Balls fall from a bowl into a toothed disc, which carries them a quarter turn and pushes them out. This part is the upper half of that chamber. Staff must open it by hand to free a jam.

Datum: the inlet's centre in the disc's middle plane; mm.
- Balls are 40 across. Their path bends round (0, 34) with a radius of 34, then runs straight along x 34 to y 128.
- Disc: 112 across, 12 thick, axis at (0, 34). A 6 mm stirrer shaft rises from it. Two set screws in its hub, at z 0 and z −13, are reached with a key from +y.
- The lower half meets this part at z 0. The outlet's end, 50 across, enters a 50.6 sleeve on the feeder's back cover, which draws off toward +y. The front and back covers enclose the chamber and are held by four M4 socket screws.
- The bowl's neck, 60 across, stands at the inlet with its foot at z 26. This part carries the bowl, about 120 balls and a hand's push on the rim.
- Three posts with M5 threads, tops at z −9: (−68, 20), (66, 4), (0, −46).
- Indoors, 200 a year.

Splitting the chamber at the balls' centre plane means that lifting the lid opens the whole ball way at once. The bowl stays bonded to the lid, so both come off together after three thumb screws, but only once the covers are off, and the outlet's sleeve with them. The covers' four M4 screws need a 3 mm hex key, so a jam can't yet be freed by hand alone. They must become thumb screws: the back cover's two with stems that bring their heads outside it, the front cover's two within reach once the back cover is off.

The ball way is a half round of 22 mm radius, 2 mm clear of the ball, with a 3 mm wall along the outlet. Over the disc the recess is 114 mm across and 6.8 mm deep, which leaves 0.8 mm above the teeth and a roof of 2.2 mm. A 6.6 mm hole lets the stirrer through.

The neck stands in a socket 10 mm deep with a shoulder under it, so the bowl's weight rests on the shoulder and not on the glue. Ears 24 mm across and 9 mm thick sit over the posts, and ribs tie them to the edge of the disc's housing. As drawn, these ribs don't reach the middle: they end at z 8, under the roof's top at z 9, so only the 2.2 mm roof joins the inlet to the ear at (−68, 20). A push of 100 N at the worst place on the bowl's rim puts about 218 N on this ear, 45 mm from the inlet's tube. That is 9.8 N m, or about 200 MPa if a 60 mm strip of roof takes it, and PA12 breaks at about 48 MPa. Before the lid is made, its roof and ears must grow 4 mm upward, to z 13. The strip is then 6.2 mm thick and sees 26 MPa, and the 30 mm thumb screws still reach 8 mm into the posts.

The curved way, socket and ribs suit powder printing in PA12, which is tough and needs no tool.

The part in FreeCAD (millimetres):

```python
"""Feed lid. x and y are the brief's; the brief's z 0 is z 190 here."""

import FreeCAD as App
import Part
from FreeCAD import Vector

BALL_WAY, BALL_TUBE = 44, 50  # bore and outside of every passage for the 40 mm ITTF ball
BOND = 0.1
SLIP = 0.3
BOWL_FOOT = 258
NECK_D = 60
FEED_Z = 190
POCKET_R = 34
DISC_D = 112
DISC_T = 12
FEED_POSTS, FEED_POST_D, FEED_EAR = [(-68, 20), (66, 4), (0, -46)], 16, 9
OUTLET_Y = 128
STIRRER_D = 6


def rod(d, x, y, z0, z1):
    """An upright cylinder."""
    return Part.makeCylinder(d / 2, z1 - z0, Vector(x, y, z0))


def half_disc(d, start, heading):
    """The upper half of a round section, square to a level heading."""
    side = heading.cross(UP).normalize() * (d / 2)
    arc = Part.Arc(start + side, start + UP * (d / 2), start - side).toShape()
    return Part.Face(Part.Wire([arc, Part.makeLine(start - side, start + side)]))


def half_rod(d, start, end):
    """The upper half of a level cylinder."""
    return half_disc(d, start, end - start).extrude(end - start)


UP = Vector(0, 0, 1)
RIGHT = Vector(1, 0, 0)
CLEARANCE = {5: 5.5}

NECK_FOOT, NECK_SOCKET, OUTLET_X = FEED_Z + BALL_TUBE / 2 + 1, 10, POCKET_R


def feed_way(d):
    """The upper half of the ball's way: a quarter turn, then straight to the outlet."""
    bend = half_disc(d, Vector(0, 0, FEED_Z), RIGHT).revolve(Vector(0, POCKET_R, FEED_Z), UP, 90)
    return [bend, half_rod(d, Vector(OUTLET_X, POCKET_R, FEED_Z), Vector(OUTLET_X, OUTLET_Y, FEED_Z))]


def make_feed_lid():
    """The ball drops into a pocket of the disc, rides a quarter turn and is pushed off along the tangent"""
    centre, slot = Vector(0, POCKET_R, FEED_Z), DISC_T / 2 + 0.8
    top = FEED_Z + FEED_EAR

    body = rod(DISC_D + 8, 0, POCKET_R, FEED_Z, top)
    joined = [rod(FEED_POST_D + 8, x, y, FEED_Z, top) for x, y in FEED_POSTS]
    joined += [half_rod(2 * FEED_EAR - 2, Vector(x, y, FEED_Z), centre) for x, y in FEED_POSTS]
    joined += feed_way(BALL_TUBE)
    joined += [
        rod(BALL_TUBE + 2, 0, 0, FEED_Z, NECK_FOOT),
        rod(NECK_D + 6, 0, 0, NECK_FOOT - 3, NECK_FOOT + NECK_SOCKET),
    ]
    body = body.multiFuse(joined).removeSplitter()

    tools = feed_way(BALL_WAY)
    tools += [
        rod(BALL_WAY + 1, 0, 0, FEED_Z - BALL_WAY / 2 - 0.3, NECK_FOOT),
        rod(NECK_D + 2 * BOND, 0, 0, NECK_FOOT, NECK_FOOT + NECK_SOCKET),
        rod(DISC_D + 2, 0, POCKET_R, FEED_Z - slot, FEED_Z + slot),
        rod(STIRRER_D + 2 * SLIP, 0, POCKET_R, FEED_Z, BOWL_FOOT),
        Part.makeBox(6, POCKET_R - BALL_TUBE / 2, BOWL_FOOT - NECK_FOOT, Vector(-3, BALL_TUBE / 2, NECK_FOOT)),
    ]
    tools += [rod(CLEARANCE[5], x, y, FEED_Z - FEED_EAR, top) for x, y in FEED_POSTS]
    # way for the key to the set screw
    tools.append(half_rod(8, centre + Vector(0, DISC_D / 2 - 2, 0), centre + Vector(0, DISC_D / 2 + 6, 0)))
    for tool in tools:
        body = body.cut(tool)
    return body.removeSplitter()


result = make_feed_lid()
Part.show(result)
```
